One of twelve tooth coils in a servomotor's stator; four in series make a phase. 18,000 a year.
- Datum: shaft axis, x along the tooth; z from the stack's front face, rearward.
- Insulated tooth: 5.76 mm wide, stack 32 mm long, end caps with crowns 3.2 mm beyond it and cheeks at x 22.58 and 31.82. The outer cheek has an upright groove for the coil's start, 0.5 mm deep and 1 mm wide, from y -3.88 to -2.88.
- Side limit: a film whose face lies 0.23 mm from the slot's middle, which runs at 15° to the tooth.
- End room: 8.2 mm before the stack, 8.8 mm behind it.
- One turn gives about 0.27 V at 3,000 rpm; a phase should give 55 to 60 V.
- 3.9 A continuous, 12 A for 2 s.
- Both ends must rise to a board at the rear, up to z 45.4.
- Winding up to 145 °C.

Voltage sets the turns: 4 x 53 x 0.27 V = 57 V. The slot then sets the wire. Copper of 0.7 mm, 0.78 over the enamel, has 0.385 mm², so 3.9 A means 10 A/mm². That is dense, and the coil relies on resin and close contact to lose its heat.

To fit 53 turns, each layer nests in the one below: layers step by 0.69 mm instead of 0.78. The slot narrows towards the shaft, so the six layers hold 11, 10, 10, 10, 7 and 5 turns, the short ones near the yoke. The last layer clears the film by about 0.1 mm.

The wire moves on by a pitch in the rear end turns, where there is more room. They reach 8.2 mm behind the stack, the front ones 7.5 mm before it. The start rises in the outer cheek's groove and the finish from the last layer, both on the board's side.

The part in CadQuery (millimetres):

```python
"""Coil. One enamelled wire in six layers, with both ends standing up through the lead guide into the board."""

import math
import cadquery as cq

STACK_Z = 27
STACK_L = 32
STACK_END = STACK_Z + STACK_L
TOOTH_W = 5.4
YOKE_X = 32
LINER_T = 0.18
PLINTH_H = LINER_OUT = 2.4  # the liners run on over the caps' plinths: over 2.5 of creepage from wire to steel
CROWN_Y, CROWN_R = TOOTH_W / 2 + LINER_T, 0.8
ENAMELLED_D = 0.78
WIRE_PITCH = 0.8
LAYER_STEP, CROSSING_STEP = 0.69, 0.85  # from layer to layer: nested, and at the rear, where the turns cross
LAYERS = ((0, 20), (19, 1), (2, 20), (19, 1), (2, 14), (9, 1))  # first and last turn of each, in half pitches from the yoke: 53 turns
JUMP = 1.5 * WIRE_PITCH  # an end turn that moves on by more than this runs straight across
FIRST_TURN = (YOKE_X - LINER_T - WIRE_PITCH / 2, CROWN_Y + ENAMELLED_D / 2)
COIL_START, JOG_Z, JOG_L = (FIRST_TURN[0] + WIRE_PITCH / 2, -FIRST_TURN[1]), STACK_L + LINER_OUT - 0.2, 1.6  # the start steps aside into the cap's groove
COIL_FINISH = (FIRST_TURN[0] - LAYERS[-1][1] * WIRE_PITCH / 2, FIRST_TURN[1] + (len(LAYERS) - 1) * LAYER_STEP)
GUIDE_T = 2
GUIDE_H = 8.8
BOARD_T = 1.6
LEAD_OUT = 1
GUIDE_Z = STACK_END + GUIDE_H
BOARD_Z = GUIDE_Z + GUIDE_T
COIL_LEAD_Z = BOARD_Z + BOARD_T + LEAD_OUT - STACK_Z


def wire_at(place, layer, side):
    """Where a wire lies in the slot on that side of the tooth."""
    return cq.Vector(FIRST_TURN[0] - place * WIRE_PITCH / 2, side * (FIRST_TURN[1] + layer * LAYER_STEP), 0)


def end_turns():
    """Each end turn in order, as the two places that it joins, their corners' radii and its height. The wire moves on by a pitch at the rear."""
    turns = [(place, layer) for layer, (first, last) in enumerate(LAYERS) for place in range(first, last + (1 if last > first else -1), 2 if last > first else -2)]
    crown, ends = PLINTH_H + CROWN_R + ENAMELLED_D / 2, []
    for (place, layer), following in zip(turns, [*turns[1:], None]):
        climbs = following and following[1] > layer and abs(following[0] - place) == 1  # up a cheek, onto the next layer
        back = wire_at(2 * place - following[0], layer + 1, 1) if climbs else wire_at(place, layer, 1)
        ends.append((wire_at(place, layer, -1), back, -crown - min(layer * CROSSING_STEP, ENAMELLED_D + (layer - 1) * LAYER_STEP)))  # at the front only the second layer crosses the one below
        if following:
            ends.append((back, wire_at(*following, -1), STACK_L + crown + following[1] * CROSSING_STEP))
    return [(a, b, *(abs(p.y) - CROWN_Y + CROWN_R for p in (a, b)), top) for a, b, top in ends]


def wire_corner(start, way_in, way_out, radius, shift):
    """A quarter turn; one that also moves on along the tooth by shift is two arcs."""
    end = start + (way_in + way_out) * radius + shift
    if shift.Length < 0.01:
        return [cq.Edge.makeTangentArc(start, way_in, end)]
    reach = math.sqrt(2 * radius**2 + shift.Length**2 / 2) - radius
    first = cq.Edge.makeTangentArc(start, way_in, (start + end + (way_in - way_out) * reach) * 0.5)
    return [first, cq.Edge.makeTangentArc(first.endPoint(), first.tangentAt(1), end)]


def coil_path():
    """The wire from lead to lead: out of the cap's groove, then along the tooth and over a cap's crown by turns."""
    up = cq.Vector(0, 0, 1)
    here, groove = wire_at(0, 0, -1) + up * JOG_Z, cq.Vector(*COIL_START, JOG_Z + JOG_L)
    jog = cq.Edge.makeTangentArc(groove, up * -1, (groove + here) * 0.5)
    path = [
        cq.Edge.makeLine(cq.Vector(*COIL_START, COIL_LEAD_Z), groove),
        jog,
        cq.Edge.makeTangentArc(jog.endPoint(), jog.tangentAt(1), here),
    ]
    for a, b, ra, rb, top in end_turns():
        shift = cq.Vector((b.x - a.x) / 2 if abs(b.x - a.x) < JUMP else 0, 0, 0)
        across, out = (b - a - shift * 2).normalized(), up * math.copysign(1, top)
        path.append(cq.Edge.makeLine(here, a + up * top - out * ra))
        path += wire_corner(path[-1].endPoint(), out, across, ra, shift)
        path.append(cq.Edge.makeLine(path[-1].endPoint(), b + up * top - across * rb - shift))
        path += wire_corner(path[-1].endPoint(), across, out * -1, rb, shift)
        here = path[-1].endPoint()
    path.append(cq.Edge.makeLine(here, cq.Vector(*COIL_FINISH, COIL_LEAD_Z)))
    return cq.Wire.assembleEdges(path)


result = (
    cq.Workplane("XY", origin=(*COIL_START, COIL_LEAD_Z))
    .circle(ENAMELLED_D / 2)
    .sweep(cq.Workplane(obj=coil_path()), transition="transformed")
)
```
